Please design the finger latch that keeps a disk tray's lever shut. It slides sideways in a pocket in the lever's free end.

Measure left from the pocket's floor and back from the front face. The pocket opens 14.9 left and widens that way by 0.5° a side. From 3 left on it is also open forwards, 19.2 mm high, into the lever's hollow grip, which is free to 5.7 ahead of the front face. The pocket's guides are 1.5 and 13 back, ledges along its top and bottom with 19.2 mm clear between them, and its height is 22.4 mm. Behind them, the lever's rear wall has its inner face 16.9 back, with a window 0 to 5 left and 9.6 high, which may be used to keep the latch in.

The fixed catch has its edge 15.9 left and its rear face 11 back; it is 9.3 high. The latch must ride over it as the lever shuts and hold behind it: 0.5 N always, 27 N if someone tugs the shut lever. A finger pushes from the left, ahead of the catch, for 3 mm. A coil spring, 5 mm outside and 4 mm inside, 12.5 long at rest, pushes back with 2.3 to 4.5 N, centred 7.25 back.

The latch should be easy to spot. Yearly need 200,000, for about 200 swaps each.

It has to slide easily, snap in and be seen, so I mould it in green acetal, which is slippery against the lever and springy enough for a snap arm.

The slider is a hollow U, 22 mm high, that follows the pocket's draft with 0.12 mm of play a side. Its end meets the pocket's floor after 3 mm. A tapered peg centres the coil.

The hook overlaps the catch by 1.9 mm, so 3 mm of travel frees it with some to spare. Its rear side is a ramp, which the catch pushes back as the lever shuts; its front face is square and can't be forced off by a pull. Over 1.9 x 9 mm, 27 N is only 1.6 MPa.

The snap arm is 1.1 mm thick. Its barb drops into the lever's window with about 0.85 mm of overlap and is the outer stop. The pad is 17 mm high, to suit a fingertip.

The model, in FreeCAD:

```python
"""Latch. x runs right, with the pocket's floor at x = -25.5; y runs back from the front face; z = 0 is the pocket's mid-height."""

from math import cos, radians, tan
import FreeCAD as App
import Part
from FreeCAD import Vector

DRAFT, PLAY = 0.5, 0.2
CORNER_R = 0.8
SLOPE = tan(radians(DRAFT))
BEZEL_DEPTH = 8.7
CATCH_Y = (BEZEL_DEPTH, 11)
WALL = 2
LEVER_LEFT = -40.4
LEVER_BACK = 18.9
MOUTH_LEFT, MOUTH_TOP = -23.5, 11.2
PAD_TIP, PAD_TOP, PAD_END = (-42.6, -3.8), 8.5, -33
TRAVEL, LATCH_BACK, LATCH_FLOOR, LEG = 3, -38, MOUTH_LEFT - WALL, 1.6
GUIDE_Y = (1.5, 13)
GUIDE_TOP = 9.6
GUIDE_PLAY = 0.12
HOOK_TIP, HOOK_Y, HOOK_LAND, HOOK_TOP = -43.3, CATCH_Y[1] + 0.5, 0.8, 4.5  # it overlaps the catch by 1.9 mm and passes it by 0.5 mm
BARB_X, BARB, SNAP_ARM, SNAP_ARM_Y = -30.5, 1.1, 1.1, LEVER_BACK - WALL - PLAY
COIL_Y = sum(GUIDE_Y) / 2
PEG_D, PEG_LENGTH = 3.6, 3.5


def section(corners, z):
    """Outline at height z, drawn in by the draft. Corners run counterclockwise; an inside corner may have a radius."""
    inset = z * SLOPE
    points = [Vector(corner[0], corner[1], z) for corner in corners]
    path = []
    for i, corner in enumerate(corners):
        before = (points[i] - points[i - 1]).normalize()
        after = (points[(i + 1) % len(points)] - points[i]).normalize()
        point = points[i] + Vector(0, 0, 1).cross(before + after) * (inset / (1 + before.dot(after)))
        if len(corner) == 3:
            radius = corner[2] + inset
            half = before.getAngle(after) / 2
            length = radius * tan(half)
            middle = point + (after - before).normalize() * (radius / cos(half) - radius)
            path.append((point - before * length, middle, point + after * length))
        else:
            path.append((point,))

    edges = []
    for i, stops in enumerate(path):
        if len(stops) == 3:
            edges.append(Part.Arc(*stops).toShape())
        edges.append(Part.LineSegment(stops[-1], path[(i + 1) % len(path)][0]).toShape())
    return Part.Wire(edges)


def drafted(corners, height):
    """Solid that narrows by the draft from z = 0 up to the height."""
    return Part.makeLoft([section(corners, 0), section(corners, height)], True, True)


(front, back), end = GUIDE_Y, LATCH_FLOOR - TRAVEL

# the slider follows the pocket's draft
out_left, out_end = [(LATCH_FLOOR - x + GUIDE_TOP) * SLOPE - GUIDE_PLAY for x in (LEVER_LEFT, end)]
slider = drafted([
    (LEVER_LEFT, front - out_left),
    (end, front - out_end),
    (end, front + LEG),
    (LATCH_BACK, front + LEG, CORNER_R),
    (LATCH_BACK, back - LEG, CORNER_R),
    (end, back - LEG),
    (end, back + out_end),
    (LEVER_LEFT, back + out_left),
], MOUTH_TOP - PLAY)

# finger pad: a stem with a rounded waist, and the plate that runs right from its front end
x, y = PAD_TIP
stem = drafted([
    (x, y),
    (LATCH_BACK, y),
    (LATCH_BACK, front + 1),
    (LEVER_LEFT, front + 1),
    (LEVER_LEFT, y + 3, 4),
    (x, y + 0.7),
], PAD_TOP)
plate = drafted([
    (LATCH_BACK - 2, y),
    (PAD_END, y),
    (PAD_END, y + WALL),
    (LATCH_BACK - 2, y + WALL),
], PAD_TOP)

# hook with its ramp, and the snap arm that keeps the latch in the lever
arm = SNAP_ARM_Y
hook = drafted([
    (LEVER_LEFT, arm),
    (HOOK_TIP, HOOK_Y + HOOK_LAND),
    (HOOK_TIP, HOOK_Y),
    (LATCH_BACK - 1, HOOK_Y),
    (LATCH_BACK - 1, arm - SNAP_ARM, CORNER_R),
    (BARB_X + 1, arm - SNAP_ARM),
    (BARB_X + 1, arm),
], HOOK_TOP)
barb = drafted([
    (BARB_X, arm - SNAP_ARM),
    (end, arm - SNAP_ARM),
    (end, arm),
    (BARB_X + 0.5, arm + BARB),
    (BARB_X, arm + BARB),
], HOOK_TOP)

# peg for the coil spring
peg = Part.makeCone(
    PEG_D / 2,
    PEG_D / 2 - 0.3,
    PEG_LENGTH,
    Vector(LATCH_BACK - PLAY, COIL_Y, 0),
    Vector(1, 0, 0),
)

upper = slider.multiFuse([stem, plate, hook, barb]).removeSplitter()
lower = upper.mirror(Vector(0, 0, 0), Vector(0, 0, 1))
latch = upper.fuse(lower).removeSplitter().fuse(peg).removeSplitter()

result = latch
Part.show(result)
```
